This piece stands on the load, gives the hand a grip, and closes the clamping force of a strap tensioner. Datum: the sole, below the shaft; x forward, y across from the lever's middle, z up, in mm.

- Swinging head: 10 mm pin at x −15.3, z 56.1; cheeks at y 20 and 54, the far one with a toe beside the strap that reaches down to z 7.1 at x 11.3; pulls up and back with 13 kN. Spring round the pin, 19.6 inside, 12 long.
- Feed wheel: 35 diameter, y 35.5 to 52, on a shaft at x 0, z 28, 17.8 thick where it passes the base. Opening moves it 5.1 forward and 3.4 up; stop it there.
- Toothed plug, M18 × 1, at x 1.5, y 44, teeth at z 10.4: presses down with 12 kN. A 1.6 wire locks it from below.
- Guide pin, 4 diameter, at x 21, z 11.5; M5 stop screw at x 27.5, y 27.25.
- Lever: its 45° underside rests at x −57, z 40.5.

Strap up to 19 wide enters from the far side. Outdoor use; 3,000 a year.

The plug is pushed down and the pivot pulled up, and strap must enter from the far side. That makes a C: a foot below, a lug above, and an 11.5 mm upright joining them on the lever's side.

Ductile iron, sand cast, suits this shape at 3,000 a year and takes the bending at the foot's root, which grey iron would not. The pattern parts on the grip loop's middle plane, with 1.2° of draft. The upright stands to one side of that plane, so a sand core forms its face toward the lever, with the spring's pocket.

The foot's lane is milled to 9.4 mm, so the plug's teeth stand 1 mm proud and take the wheel's force. Its far edge is thin and sloped, to slip under the strap. A ramp leads the strap up to the lane.

The shaft passes through a 25 mm opening, set off-centre so that its rim stops the shaft at full lift. An 18 mm spigot round the pivot carries the spring with 0.8 mm to spare. The loop's front corner has a 17 mm radius where the lever rests and rocks.

CAD program (FreeCAD, mm):

```python
"""Base."""

import FreeCAD as App
import Part
from FreeCAD import Vector
from math import cos, radians, sin, tan


def polar(radius, angle):
    return Vector(radius * cos(radians(angle)), radius * sin(radians(angle)), 0)


def turned(point, angle):
    return polar(point.x, angle) + polar(point.y, angle + 90)


SHAFT_HEIGHT, FRAME_TILT = 28, 14
FRAME_PIVOT = Vector(-8, 31, 0)
PIVOT = turned(FRAME_PIVOT, FRAME_TILT)
OPEN_ANGLE = 11
PIVOT_D = 10
PRESS = 0.03
SIDE_PLAY = 0.5
TOUCH = 0.02
DRAFT, SAND_STOCK, CAST_ROOT = 1.2, 2, 2  # base and lever are sand cast in EN-GJS-600-3, parted at y = 0, but at y = 33 in the base's upright
NEAR_CHEEK_Y = (13, 20)
FAR_CHEEK_Y = (54, 61)
UPRIGHT_Y = (21.5, 33)
WHEEL_Y = (35.5, 52)
STRAP_Y = (FAR_CHEEK_Y[0] - 19.5, FAR_CHEEK_Y[0])  # strap up to 19 (3/4 inch) runs between the guide pin and the far cheek's toe
BOSS_Y = (NEAR_CHEEK_Y[1] + SIDE_PLAY, FAR_CHEEK_Y[0] - SIDE_PLAY)
BELLY_OFFSET = 31.5  # the belly slopes at 45 degrees, this far from the shaft
BELLY = -BELLY_OFFSET * 2 ** 0.5
SOLE = -SAND_STOCK  # as cast
LOOP_HALF, LOOP_EDGE, LOOP_REAR, LOOP_FRONT, LOOP_TOP, BAR_TOP, BAR_END = 10.5, 2.5, -203, -52, 45.5, 11.5, -7.5
FULCRUM_R = (LOOP_FRONT + LOOP_TOP - SHAFT_HEIGHT - BELLY + TOUCH) / (2 - 2 ** 0.5)  # the lever's belly lies on this corner
BAR = [(LOOP_FRONT, BAR_TOP, 8), (-25, BAR_TOP, 20), (BAR_END, 6.5, 3), (BAR_END, SOLE)]
LOOP = [(LOOP_REAR, SOLE), (LOOP_REAR, 43, 17), (-135, LOOP_TOP, 600), (LOOP_FRONT, LOOP_TOP, FULCRUM_R), *BAR]
WINDOW = [(-193, 6.3, 3), (-193, 34, 7), (-135, 36, 600), (-61, 36, 8), (-61, 6.3, 5)]
BAR_RELIEF = [(-27, -LOOP_HALF, 12), (BAR_END + 1, 1.5), (BAR_END + 1, -20), (-40, -20), (-40, -LOOP_HALF)]
HEEL_Y, HEEL_LIP = (-7.5, 37), 3.5
HEEL_SIDE = [(-199, SOLE), (-199, 13.5, 2), (-174, 13.5, 2), (-164, 6), (-150, 6), (-150, SOLE)]
HEEL_PLAN = [(-200, HEEL_Y[0]), (-200, HEEL_Y[1]), (-181, HEEL_Y[1], 3), (-166, 17, 20), (-150, 9), (-150, HEEL_Y[0])]
CRANK_X, CRANK_Y, CRANK_TOP = (-58, -48), 7.5, 30
BACK_SLOPE, BACK_OFFSET, BUTTRESS = 25, 13.6, Vector(-32, 48, 0)  # the pocket for the frame spring
NOSE_X, NOSE_TOP, OPENING_D, PAD_D, PAD_Y = 33, 35, 25, 31, WHEEL_Y[0] - SIDE_PLAY
SPIGOT_R, JAW_ROOT, STRAP_ROOM = 9, 3, 22
UPRIGHT = [(LOOP_FRONT, SOLE), (LOOP_FRONT, 34, 12), (-18, 71, 11.5), (17, 55, 8), (21, NOSE_TOP, 3), (NOSE_X, NOSE_TOP, 2), (NOSE_X, SOLE)]
HOOD = [(12, 75), (8.5, 51, 3.5), (-1, 51, 19), (-19.5, 38.5, 19), (-19.5, STRAP_ROOM, 4)]  # the lug's underside, round the feed wheel
FOOT_TOP, FOOT_RIM, FOOT_FLAT, FOOT_Y, FOOT_R = 9.4, 2.5, (-25, 19), (53, 68), 6  # the top is milled 1 below the plug's teeth, and runs on under the guide pin
FOOT_Y = (FAR_CHEEK_Y[0] - 1, FOOT_Y[1]) if False else FOOT_Y
FOOT_CREST = FOOT_TOP + SAND_STOCK  # as cast
LANE_WALL, LANE_HEIGHT = UPRIGHT_Y[1] - 0.5, 10.5  # the strap lane's root is set back into the upright, clear of the strap
TOE_ROOM_AT, TOE_ROOM_D, TOE_RAMP, TOE_LAND = Vector(11.5, 12, 0), 12, 30, 0.2
PLUG_AT = Vector(1.5, 44, 0)
PLUG_D = 18
GAP_SCREW_AT = Vector(27.5, sum(UPRIGHT_Y) / 2, 0)
GAP_SCREW_D = 5
KEY_HOLE_D = 5.5
KEY_HOLE_DEPTH = 21
GUIDE_AT = Vector(21, 11.5, 0)
GUIDE_D = 4
LOCK_WIRE = 1.6
LOCK_KNEE = Vector(13, 1.3, 0)
LOCK_LEG = 6
LOCK_SPLAY = 8
LOCK_GRIP = 0.4
LOCK_HOLE_D, LOCK_GROOVE = 3, 2.6
LOCK_TIP = LOCK_KNEE + polar(LOCK_LEG, 90 - LOCK_SPLAY)
LOCK_HOLE_X = LOCK_TIP.x + LOCK_WIRE / 2 - LOCK_GRIP - LOCK_HOLE_D / 2
SHAFT_NECK_D = 17.8
FRAME_SPRING_LEAVES = 67


def outline(corners):
    """A polygon with rounded corners."""
    points = [Vector(c[0], c[1], 0) for c in corners]
    rounds = []
    for i, (x, y, *radius) in enumerate(corners):
        point = points[i]
        if any(radius):
            back = (points[i - 1] - point).normalize()
            ahead = (points[(i + 1) % len(points)] - point).normalize()
            half = back.getAngle(ahead) / 2
            reach = radius[0] / tan(half)
            middle = point + (back + ahead).normalize() * (radius[0] / sin(half) - radius[0])
            rounds.append((point + back * reach, middle, point + ahead * reach))
        else:
            rounds.append((point,))
    edges = []
    for this, following in zip(rounds, rounds[1:] + rounds[:1]):
        if len(this) == 3:
            edges.append(Part.Arc(*this).toShape())
        edges.append(Part.makeLine(this[-1], following[0]))
    return Part.Wire(edges)


def slot(at, length, diameter):
    """A slot along x, with its overall length."""
    r, reach = diameter / 2, (length - diameter) / 2
    a, b = at + Vector(reach, r, 0), at + Vector(-reach, r, 0)
    c, d = at + Vector(-reach, -r, 0), at + Vector(reach, -r, 0)
    return Part.Wire([
        Part.makeLine(a, b),
        Part.Arc(b, at - Vector(reach + r, 0, 0), c).toShape(),
        Part.makeLine(c, d),
        Part.Arc(d, at + Vector(reach + r, 0, 0), a).toShape(),
    ])


def corner(point, radius=0):
    return point.x, point.y, radius


def side(wire, y):
    """The wire, set up in the side view at y."""
    return wire.rotated(Vector(0, 0, 0), Vector(1, 0, 0), 90).translated(Vector(0, y, 0))


def width(span):
    return span[1] - span[0]


def across(point, y):
    """A point of the side view, at this y."""
    return Vector(point.x, y, point.y)


def drafted(profile, start, end, taper=DRAFT):
    """A solid across the tool that narrows from the profile at y = start to y = end."""
    tip = profile.makeOffset2D(-abs(end - start) * tan(radians(taper)), 2)
    return Part.makeLoft([side(profile, start), side(tip, end)], True)


def slab(corners, amount):
    """A solid with this outline, extruded both ways."""
    face = Part.Face(outline(corners)).translated(Vector(0, 0, -amount))
    return face.extrude(Vector(0, 0, 2 * amount))


def bore(at, diameter, span):
    """The tool for a hole across the part."""
    return Part.makeCylinder(diameter / 2, width(span), across(at, span[0]), Vector(0, 1, 0))


def pocket(corners, floor, depth, root):
    """The room of a cast pocket with draft and a rounded root. Its floor lies at this y; a positive depth opens toward the lever's side."""
    mouth = outline(corners).makeOffset2D(abs(depth) * tan(radians(DRAFT)), 2)
    room = drafted(mouth, floor - depth, floor)
    floor_face = min(room.Faces, key=lambda f: abs(f.CenterOfMass.y - floor))
    return room.makeFillet(root, floor_face.Edges)


def back_height(x):
    return SHAFT_HEIGHT + PIVOT.y - BACK_OFFSET / cos(radians(BACK_SLOPE)) + (x - PIVOT.x) * tan(radians(BACK_SLOPE))


BASE_PIVOT = PIVOT + Vector(0, SHAFT_HEIGHT, 0)
LIFT = PIVOT - turned(PIVOT, OPEN_ANGLE)  # the shaft's way from shut to open, where it meets the opening's rim
OPENING_AT = LIFT - Vector(LIFT).normalize() * ((OPENING_D - SHAFT_NECK_D) / 2 - TOUCH) + Vector(0, SHAFT_HEIGHT, 0)
GROUND = Part.makeBox(600, 400, 20, Vector(-300, -200, -20))


def base_casting():
    loop = drafted(outline(LOOP), 0, LOOP_HALF).cut(drafted(outline(WINDOW), LOOP_HALF, 0))
    base = loop.fuse(loop.mirror(Vector(0, 0, 0), Vector(0, 1, 0)))
    rims = [f for f in base.Faces if f.BoundBox.YLength < 0.01]
    base = base.makeFillet(LOOP_EDGE, [e for f in rims for e in f.Edges if e.CenterOfMass.z > 1])
    base = base.cut(slab(BAR_RELIEF, BAR_TOP + 1))

    # rear foot
    heel = (
        drafted(outline(HEEL_SIDE), 0, HEEL_Y[0])
        .fuse(drafted(outline(HEEL_SIDE), 0, HEEL_Y[1]))
        .common(slab(HEEL_PLAN, LOOP_TOP))
    )
    base = base.fuse(heel)

    # crank from the loop to the upright
    crank_side = [(CRANK_X[0], SOLE), *[(x, CRANK_TOP, 3) for x in CRANK_X], (CRANK_X[1], BAR_TOP, 4), *BAR[1:]]
    crank = drafted(outline(crank_side), CRANK_Y, UPRIGHT_Y[1]).cut(GROUND)
    crank_rear = crank.common(Part.makeBox(20.8, 40, 40, Vector(LOOP_FRONT - 20, 0, -1)))

    # the upright's near half, with the crank's rounded root
    crank_root = App.BoundBox(
        CRANK_X[0], UPRIGHT_Y[0] - 0.01, 0.1, BAR_END, UPRIGHT_Y[0] + 0.01, CRANK_TOP)
    near_half = Part.makeBox(120, 20, 90, Vector(LOOP_FRONT - 20, UPRIGHT_Y[0], 0)).fuse(crank).removeSplitter()
    near_half = (
        near_half
        .makeFillet(CAST_ROOT, [e for e in near_half.Edges if crank_root.isInside(e.CenterOfMass)])
        .common(drafted(outline(UPRIGHT), UPRIGHT_Y[1], CRANK_Y - 1))
    )

    # upright, with the strap foot and the pivot lug as its two jaws
    rear, front = LOOP_FRONT - 5, NOSE_X + 5
    jaws = pocket(
        [(rear, STRAP_ROOM), (rear, FOOT_RIM - 1), *[(x, FOOT_CREST, 10) for x in FOOT_FLAT], (front, FOOT_RIM - 1), (front, HOOD[1][1]), *HOOD]
        if False else
        [(rear, STRAP_ROOM), (rear, FOOT_RIM - 1), *[(x, FOOT_CREST, 10) for x in FOOT_FLAT], (front, FOOT_RIM - 1), (front, HOOD[0][1]), *HOOD],
        UPRIGHT_Y[1], UPRIGHT_Y[1] - FOOT_Y[1], JAW_ROOT)
    # the lug's end, and the foot's thin edge that slides under the strap
    ends = slab(
        [(BOSS_Y[1] + SAND_STOCK, 80), (BOSS_Y[1] + SAND_STOCK, FOOT_CREST), (FOOT_Y[0], FOOT_CREST), (FOOT_Y[1], FOOT_RIM), (FOOT_Y[1], 80)],
        -rear).rotated(Vector(0, 0, 0), Vector(1, 1, 1), 120)
    plan = slab(
        [(LOOP_FRONT - 1, 0), (LOOP_FRONT + 1, FOOT_Y[1], FOOT_R), (NOSE_X - 1, FOOT_Y[1], FOOT_R), (NOSE_X + 1.5, 0)],
        80)
    half = (FRAME_SPRING_LEAVES - BACK_SLOPE) / 2  # the lug holds on both sides of the spring's pocket
    bend = BASE_PIVOT + polar(BACK_OFFSET / cos(radians(half)), BACK_SLOPE + half - 90)
    mouth = bend + polar(40, FRAME_SPRING_LEAVES - 5)
    spring_room = pocket(
        [(rear, BUTTRESS.y), corner(BUTTRESS, 3), (BUTTRESS.x, back_height(BUTTRESS.x), 2.5), corner(bend, BACK_OFFSET), corner(mouth), (rear, mouth.y)],
        UPRIGHT_Y[1], width(UPRIGHT_Y) + 1, CAST_ROOT)
    upright = (
        near_half
        .fuse(drafted(outline(UPRIGHT), UPRIGHT_Y[1], FOOT_Y[1]).cut(GROUND))
        .cut(jaws)
        .cut(ends)
        .common(plan)
        .cut(spring_room)
    )
    base = base.cut(GROUND).fuse(upright).fuse(crank_rear).removeSplitter()

    # spigot for the frame spring
    root = across(BASE_PIVOT, UPRIGHT_Y[1])
    length = UPRIGHT_Y[1] - BOSS_Y[0] + SAND_STOCK
    spigot = Part.makeCone(SPIGOT_R, SPIGOT_R - length * tan(radians(DRAFT)), length, root, Vector(0, -1, 0))
    base = base.fuse(spigot)
    base = base.makeFillet(CAST_ROOT, [min(base.Edges, key=lambda e: (e.CenterOfMass - root).Length)])

    # thrust pad for the wheel
    pad_r = PAD_D / 2 + PAD_Y - UPRIGHT_Y[1]
    height = PAD_Y + SAND_STOCK - UPRIGHT_Y[1]
    pad = Part.makeCone(pad_r, pad_r - height, height, across(OPENING_AT, UPRIGHT_Y[1]), Vector(0, 1, 0))
    return base.fuse(pad)


base = base_casting()

# the strap runs under the rear foot's tip
base = base.cut(Part.makeBox(50, 20, HEEL_LIP, Vector(LOOP_REAR, STRAP_Y[0], 0)))
base = base.cut(Part.makeBox(80, 5, 60, Vector(LOOP_FRONT, BOSS_Y[1], STRAP_ROOM - 1)))

# strap lane
lane = Part.makeBox(
    2 * (5 - CRANK_X[0]), FOOT_Y[1] - LANE_WALL, LANE_HEIGHT, Vector(CRANK_X[0] - 5, LANE_WALL, FOOT_TOP))
lane = lane.makeFillet(JAW_ROOT, [e for e in lane.Edges if e.BoundBox.XLength > 1])
base = base.cut(lane)

# room for the far cheek's toe
toe_room_middle = TOE_ROOM_AT + Vector(NOSE_X / 2, 0, 0)
toe_room = slot(toe_room_middle, NOSE_X + TOE_ROOM_D, TOE_ROOM_D)
base = base.cut(Part.Face(side(toe_room, BOSS_Y[1])).extrude(Vector(0, FOOT_Y[1] - BOSS_Y[1], 0)))

# ramp that leads the strap from that room up on to the lane
ramp_d = TOE_ROOM_D - 2 * TOE_LAND
ramp = slot(toe_room_middle, NOSE_X + ramp_d, ramp_d)
base = base.cut(drafted(ramp, BOSS_Y[1], BOSS_Y[1] - TOE_ROOM_D / 2, TOE_RAMP))

base = (
    base.cut(bore(BASE_PIVOT, 2 * SPIGOT_R, (LOOP_HALF, BOSS_Y[0])))
    .cut(bore(OPENING_AT, PAD_D + 1, (PAD_Y, BOSS_Y[1])))
    .cut(bore(OPENING_AT, OPENING_D, BOSS_Y))
    .cut(bore(BASE_PIVOT, PIVOT_D, BOSS_Y))
    .cut(bore(GUIDE_AT, GUIDE_D - PRESS, BOSS_Y))
)

base = base.cut(Part.makeCylinder(PLUG_D / 2, FOOT_TOP + 1, PLUG_AT))
for x in (-LOCK_HOLE_X, LOCK_HOLE_X):
    base = base.cut(Part.makeCylinder(LOCK_HOLE_D / 2, FOOT_TOP + 1, PLUG_AT + Vector(x, 0, 0)))
groove = slot(PLUG_AT, 2 * LOCK_HOLE_X + LOCK_HOLE_D, LOCK_HOLE_D)
base = base.cut(Part.Face(groove).extrude(Vector(0, 0, LOCK_GROOVE)))

base = (
    base.cut(Part.makeCylinder(GAP_SCREW_D / 2, NOSE_TOP, GAP_SCREW_AT))
    .cut(Part.makeCylinder(KEY_HOLE_D / 2, KEY_HOLE_DEPTH, GAP_SCREW_AT))
)

result = base.removeSplitter()
Part.show(result)
```
